- Gives a monitor's tilt hinge its steady drag: about 0.6 N m from each rubbing face.
- Four per monitor, so 80,000 a year.
- Shaft: 8 mm with two flats 6 mm apart. The washer must turn with it.
- Rubs on a fixed, greased and phosphated mild steel wall with an 8.2 mm round hole.
- Backed by a hardened steel washer, 18 mm across, that turns with the shaft.
- Disc springs press the stack with 640 N at all times.
- Motion: 76 degrees to and fro by hand, many times a day; it must neither seize nor squeal.
- A cover leaves a slot 18.6 mm high round it.

Steel on steel under a constant 640 N could gall, so the washer is phosphor bronze against the greased steel wall.

At 18 mm outside it matches its backing washer and clears the cover. With the wall's 8.2 mm hole, the mean rubbing radius is about 6.5 mm. A friction of 0.15 then gives 640 x 0.15 x 6.5 = 620 N mm a face, as asked. The pressure is only 640 / 202 mm² = 3.2 MPa, which is kind to grease and to wear.

A bore with two flats and 0.15 mm of play keys it to the shaft, so sliding happens on the wall and not against the backing washer. At 1 mm thick, the flats see about 70 MPa mean pressure from that torque, which the bronze can carry.

The shape is a plain blank from strip. Tumbling takes off the burrs that would score the wall.

The part in FreeCAD (millimetres):

```python
"""Friction washer."""

import math

import FreeCAD as App
import Part
from FreeCAD import Vector

SHAFT_D = 8
SHAFT_FLATS = 6
KEYED_PLAY = 0.15
WASHER_D = 18
FRICTION_T = 1


def keyed_section(play=0.0):
    r = (SHAFT_D + play) / 2
    y = (SHAFT_FLATS + play) / 2
    x = math.sqrt(r**2 - y**2)
    edges = [
        Part.Arc(Vector(x, -y, 0), Vector(r, 0, 0), Vector(x, y, 0)).toShape(),
        Part.LineSegment(Vector(x, y, 0), Vector(-x, y, 0)).toShape(),
        Part.Arc(Vector(-x, y, 0), Vector(-r, 0, 0), Vector(-x, -y, 0)).toShape(),
        Part.LineSegment(Vector(-x, -y, 0), Vector(x, -y, 0)).toShape(),
    ]
    return Part.Face(Part.Wire(edges))


t = FRICTION_T

keyed = keyed_section(KEYED_PLAY)
washer = Part.makeCylinder(WASHER_D / 2, t).cut(keyed.extrude(Vector(0, 0, t)))

result = washer
Part.show(result)
```
